Two copper contacts on a vehicle's nose meet the shoes of a charging dock at 48 V and 32 A. This part holds the contacts and insulates them from the steel round them. Depth is from the front face of the steel bracket behind it, heights and widths from the middle.

- Contacts: centres at ±27 mm wide. Each has a face plate 30 x 42 mm, 10 mm thick, and behind it a stem 10 x 24 mm, 6.5 mm long, with 4 mm corners. Cable lugs go on the stems from behind.
- Bracket: 3 mm steel, with an opening 92 x 30 mm for the lugs and nuts for M4 at ±49 wide, ±25 high.
- Housing: an opening 114 x 68 mm. Its outer face is curved, with a radius of 990 mm about an upright axis, and lies 18 mm forward in the middle. Nothing may reach further forward than that.
- The shoes press with 100 N each and may land 8 mm off.
- 200 a year; visible, indoors.

The block has to insulate, carry the push and look finished. Acetal does all three. It is milled from coloured plate, which needs no mould for 200 a year.

At 112 x 66 mm it leaves 1 mm all round in the housing's opening. At 17 mm thick it stays 1 mm behind the housing's foremost point. Its flat ends stand about 0.6 mm out of the curved metal beside them. Each contact lies in a pocket that is 0.2 mm larger on every side. The pocket's floor is 6.5 mm thick, as long as the stem, so the stem ends flush at the back for its lug. The face plate ends 0.5 mm below the block's front, which shields its edges.

Between the pockets 23.6 mm of plastic remains, and 13.8 mm outside them. The pockets' corner radii of 4.2 mm suit an 8 mm cutter. Four countersunk M4 holes keep the screw heads flush with the front. The front edges have a 1 mm chamfer.

CAD program (build123d, mm):

```python
"""Charging block."""

import math
from collections import namedtuple
from build123d import *

DOWN = (0, 0, -1)
SIDES = (1, -1)
Holes = namedtuple("Holes", "kind d spots way depth blind pitch point", defaults=(False, None, 140))  # kind: drill, ream, tap or sink


def tan(angle):
    return math.tan(math.radians(angle))


def grid(xs, ys, z=0):
    return [(x, y, z) for x in xs for y in ys]


def facing(point, way):
    """A place whose z axis points this way."""
    return Plane(point, z_dir=way).location


PITCH = {3: 0.5, 4: 0.7, 5: 0.8, 6: 1, 8: 1.25, 10: 1.5, 12: 1.75}
CLEAR = {3: 3.4, 4: 4.5, 5: 5.5, 6: 6.6, 8: 9, 10: 11, 12: 13}
SUNK_HEAD = 2.24
CHARGE_BLOCK = (112, 66, 17)
CONTACT = (30, 42, 10)
CONTACT_X = 27
CHARGE_SCREWS = grid((-49, 49), (-25, 25))
CONTACT_STEM = (10, 24)  # it passes through the block, so that the lug is clamped on copper


def at_level(points, z):
    return [(p[0], p[1], z) for p in points]


def half_section(points):
    """The half section of a round piece, from (radius, z) points."""
    with BuildSketch(Plane.XZ) as section:
        with BuildLine():
            Polyline(*points, close=True)
        make_face()
    return section.sketch


def core(holes):
    """The drill that makes these holes."""
    return round(holes.d - (holes.pitch or PITCH[holes.d]), 1) if holes.kind == "tap" else CLEAR[holes.d] if holes.kind == "sink" else holes.d


def drilled_depth(holes):
    """A blind thread is drilled three pitches deeper."""
    return holes.depth + 3 * PITCH[holes.d] if holes.kind == "tap" and holes.blind else holes.depth


def drilled(h):
    """The half section of one of a table's holes."""
    r, deep = core(h) / 2, drilled_depth(h)
    mouth = {"tap": [(h.d / 2, 0), (h.d / 2, h.depth), (r, h.depth)], "sink": [(SUNK_HEAD * h.d / 2, 0), (r, SUNK_HEAD * h.d / 2 - r)]}.get(h.kind, [(r, 0)])
    wall = mouth[:2] if h.kind == "tap" and not h.blind else [*mouth, (r, deep)]
    return [(0, 0), *wall, (0, deep + (r / tan(h.point / 2) if h.blind else 0))]


def drill(*tables):
    """Cuts each table's holes into the piece being built."""
    for h in tables:
        with Locations(*[facing(p, h.way) for p in h.spots]):
            add(turned(drilled(h)), mode=Mode.SUBTRACT)


def plate(width, height, r=0, at=(0, 0), plane=Plane.XY):
    with BuildSketch(plane) as shape:
        with Locations(at):
            RectangleRounded(width, height, r) if r else Rectangle(width, height)
    return shape.sketch


def turned(profile):
    with BuildPart() as piece:
        revolve(half_section(profile), Axis.Z)
    return piece.part


CONTACT_SEAT = CHARGE_BLOCK[2] - CONTACT[2] - 0.5
CONTACT_POCKETS = [plate(CONTACT[0] + 0.4, CONTACT[1] + 0.4, 4.2, (s * CONTACT_X, 0), Plane.XY.offset(CONTACT_SEAT)) for s in SIDES]
STEM_SLOTS = [plate(CONTACT_STEM[0] + 0.4, CONTACT_STEM[1] + 0.4, 4.2, (s * CONTACT_X, 0)) for s in SIDES]
CHARGE_SINKS = Holes("sink", 4, at_level(CHARGE_SCREWS, CHARGE_BLOCK[2]), DOWN, CHARGE_BLOCK[2])

with BuildPart() as insulator:
    extrude(plate(*CHARGE_BLOCK[:2], 3), CHARGE_BLOCK[2])
    chamfer(insulator.edges().group_by(Axis.Z)[-1], 1)
    for pocket in CONTACT_POCKETS + STEM_SLOTS:
        extrude(pocket, CHARGE_BLOCK[2], mode=Mode.SUBTRACT)
    drill(CHARGE_SINKS)

result = insulator.part
```
